Design the rotating base plate of a small robot arm. It joins a vertical spindle to an upright plate that carries the shoulder. 200 a year, indoors, above food.

From the spindle's axis (x, y) and the seat on its flange (z = 0):
- Spindle: 44 mm flange, 20 mm spigot 5 mm high, four M4 threads on a 35 mm circle, at 45 degrees to x and y, and a 2.5 mm locating pin at (17.5, 0).
- Shoulder plate: stands against a face at y = 62, with M4 screws at x = ±9 and ±27 and 2.5 mm pins at x = ±36, all at z = 5.
- Cover: moulded in ABS, at z = 0 it is 84 mm wide inside with its rear wall at y = -111, and these walls lean in by 1 degree toward the top. It has M3 screws from both sides at y = 46 and -66, z = 5. It can be cut away round the axis.
- A fixed 4 mm stop pin at radius 51.5 mm rises to z = 2. Seen from the plate, it travels 270 degrees, from -225 to +45 degrees from x.
- Moment from the shoulder 9 N m; turning torque at the stop 7 N m.

Everything meets here at right angles, so the plate is milled from 10 mm 6061. That thickness takes M4 and M3 threads in its edges, on the middle line.

The body is 83.6 mm wide, to slip inside the cover. The gap is 0.2 mm a side at the plate's underside and, as the cover leans in, 0.03 mm at its top, where the thin ABS walls can give. The stop needs metal at 51.5 mm radius, so a disc of 114 mm grows out of both sides, through the cover's cut-outs. An arc groove under it, 5.6 mm wide and 2.5 mm deep, runs over the fixed pin with 0.5 mm above its tip. The groove spans 278 degrees, so the arm stops just past its range. At 7 N m the pin feels 7000 / 51.5 = 136 N.

The shoulder's 9 N m would load the two pins at ±36 mm with 125 N each, even without the screws' friction. A 20 mm bore centres the plate on the spigot, and a pin hole sets its angle.

The model, in OpenSCAD:

```openscad
// Turntable. Its underside, which rests on the spindle's flange (the brief's z = 0), lies at z = 26 here.

$fn = 96;
eps = 0.01;

PITCH = [[3, 0.5], [4, 0.7]];
CLEAR_4 = 4.5;
SPRING_PIN = 2.5;  // ISO 8752
BASE_RANGE = [-35, 235];
OVERRUN = 4;
SHOULDER_SIDE = 62;
SPINDLE_RING = 35;
SPIGOT = 20;
TABLE_Z = 26;
TABLE_THICK = 10;
TABLE_D = 114;
BOX_HALF = 44;
BOX_TAIL = -113;
COVER_WALL = 2;
BOX_IN = BOX_HALF - COVER_WALL - 0.2;
TABLE_MID = TABLE_Z + TABLE_THICK / 2;
TABLE_SCREWS = [-27, -9, 9, 27];
TABLE_PINS = [-36, 36];
BOX_SCREWS = [46, -66];
PIN = 4;
BASE_STOP = 51.5;
BASE_STOP_ANGLE = 10;

tail = BOX_TAIL + BOX_HALF - BOX_IN;
corner = 4;

function polar(radius, angle) = radius * [cos(angle), sin(angle)];

module shape() {
    // rounds the inner corners between the disc and the straight sides
    offset(r = -5.5) offset(delta = 5.5) {
        hull() {
            for (side = [-1, 1])
                translate([side * (BOX_IN - corner), tail + corner]) circle(corner);
            translate([-BOX_IN, 0]) square([2 * BOX_IN, SHOULDER_SIDE]);
        }
        circle(d = TABLE_D, $fn = 360);
    }
}

// An arc-shaped slot with round ends
module slot_arc(radius, first, last, width) {
    r = width / 2;
    step = 2;
    polygon(concat(
        [for (a = [first + step : step : last - step]) polar(radius + r, a)],
        [for (t = [0 : 5 : 180]) polar(radius, last) + polar(r, last + t)],
        [for (a = [last - step : -step : first + step]) polar(radius - r, a)],
        [for (t = [180 : 5 : 360]) polar(radius, first) + polar(r, first + t)]
    ));
}

// A hole down from z = 0
module hole(d, depth) {
    translate([0, 0, -depth]) cylinder(d = d, h = depth + eps);
}

// A blind thread down from z = 0. The core hole runs three pitches further.
module tapped(d, depth) {
    pitch = lookup(d, PITCH);
    hole(d, depth);
    hole(d - pitch, depth + 3 * pitch);
}

module through(d) {
    translate([0, 0, TABLE_Z - eps]) cylinder(d = d, h = TABLE_THICK + 2 * eps);
}

difference() {
    translate([0, 0, TABLE_Z]) linear_extrude(TABLE_THICK) shape();

    // the base axis's stop pin runs in this groove
    translate([0, 0, TABLE_Z - eps])
        linear_extrude(2.5 + eps)
            slot_arc(BASE_STOP,
                     BASE_STOP_ANGLE - BASE_RANGE[1] - OVERRUN,
                     BASE_STOP_ANGLE - BASE_RANGE[0] + OVERRUN,
                     PIN + 1.6);

    through(SPIGOT);
    for (a = [45 : 90 : 315])
        rotate([0, 0, a]) translate([SPINDLE_RING / 2, 0, 0]) through(CLEAR_4);
    translate([SPINDLE_RING / 2, 0, 0]) through(SPRING_PIN);

    for (x = TABLE_SCREWS)
        translate([x, SHOULDER_SIDE, TABLE_MID]) rotate([-90, 0, 0]) tapped(4, 9.5);
    for (x = TABLE_PINS)
        translate([x, SHOULDER_SIDE, TABLE_MID]) rotate([-90, 0, 0]) hole(SPRING_PIN, 10);
    for (side = [-1, 1], y = BOX_SCREWS)
        translate([side * BOX_IN, y, TABLE_MID]) rotate([0, side * 90, 0]) tapped(3, 7);
}
```
